We want a shaft for a direct-drive drone motor: 600 a year, running at up to 3,600 rpm, outdoors and sometimes wet.

Measure up from the underside of the lower bearing. Two bearings of 12 mm bore sit at 0 to 6 and 21 to 27. The rotor's bell, bored 11.96 mm with a 0.5 mm chamfer on top, is pressed on from 27.5 to 35. On the bell's top stands the propeller's hub, 8 mm thick, with a 16 mm bore that has to be centred; screws join it to the bell. Under the lower bearing goes a 2 mm washer, held by an M5 x 10 screw on the axis.

The propeller lifts the bell with up to 98 N, and the lower bearing must take that. Torque goes from bell to propeller directly. The bearings are a light push fit, and should go on and off without wearing their seats.

The shaft carries thrust and keeps the rotor true, but no torque, so it needs no key or flat. Hard, accurate seats matter most. I use 420 stainless, which resists the wet and hardens to 50 HRC; it is turned and tapped, then hardened and ground to 12 mm. The bell's bore is 0.04 mm smaller, which makes the press fit.

A head 15.95 mm across and 3 mm high stands on top. The bell pushes up against its underside, so the lift doesn't rely on the press fit, and its rim centres the propeller's 16 mm bore. The 0.5 mm fillet below the head eases the stress there and fits inside the bell's chamfer.

At the other end an M5 thread, 10 mm deep, takes the washer's screw, which enters 8 mm. Through that washer the shaft pulls on the lower bearing's inner ring. A small chamfer leads the bearings on.

The part in CadQuery (millimetres):

```python
"""Motor shaft."""

import math
import cadquery as cq

PITCH = {3: 0.5, 4: 0.7, 5: 0.8, 6: 1}  # coarse threads, ISO 261
LEAD_IN = 0.5
BEARING_BORE = 12
BELL_SEAT = 35
SHAFT_HEAD, SHAFT_HEAD_HEIGHT, SHAFT_FILLET, SHAFT_THREAD_DEPTH = 16, 3, 0.5, 10


def half_section(*points):
    """The half section of a round piece, from (diameter, height) corners."""
    return cq.Workplane("XZ").polyline([(d / 2, z) for d, z in points]).close()


def tapped_hole(size, depth):
    """A blind tapped hole and its pilot, going up from the origin."""
    pilot = round(size - PITCH[size], 1)
    bottom = depth + 3 * PITCH[size]
    tip = bottom + pilot / 2 * math.tan(math.radians(20))
    return half_section(
        (0, 0), (size, 0), (size, depth), (pilot, depth), (pilot, bottom), (0, tip)
    ).revolve(360, (0, 0, 0), (0, 1, 0))


top, head = BELL_SEAT + SHAFT_HEAD_HEIGHT, SHAFT_HEAD - 0.05
shaft = (
    half_section(
        (0, 0),
        (BEARING_BORE - 0.6, 0),
        (BEARING_BORE, 0.3),
        (BEARING_BORE, BELL_SEAT),
        (head, BELL_SEAT),
        (head, top - LEAD_IN),
        (head - 2 * LEAD_IN, top),
        (0, top),
    )
    .revolve(360, (0, 0, 0), (0, 1, 0))
    .edges("%CIRCLE")
    .filter(lambda e: abs(e.Center().z - BELL_SEAT) < 0.1 and e.radius() < head / 2 - 0.1)
    .fillet(SHAFT_FILLET)
    .cut(tapped_hole(5, SHAFT_THREAD_DEPTH))
)

result = shaft
```
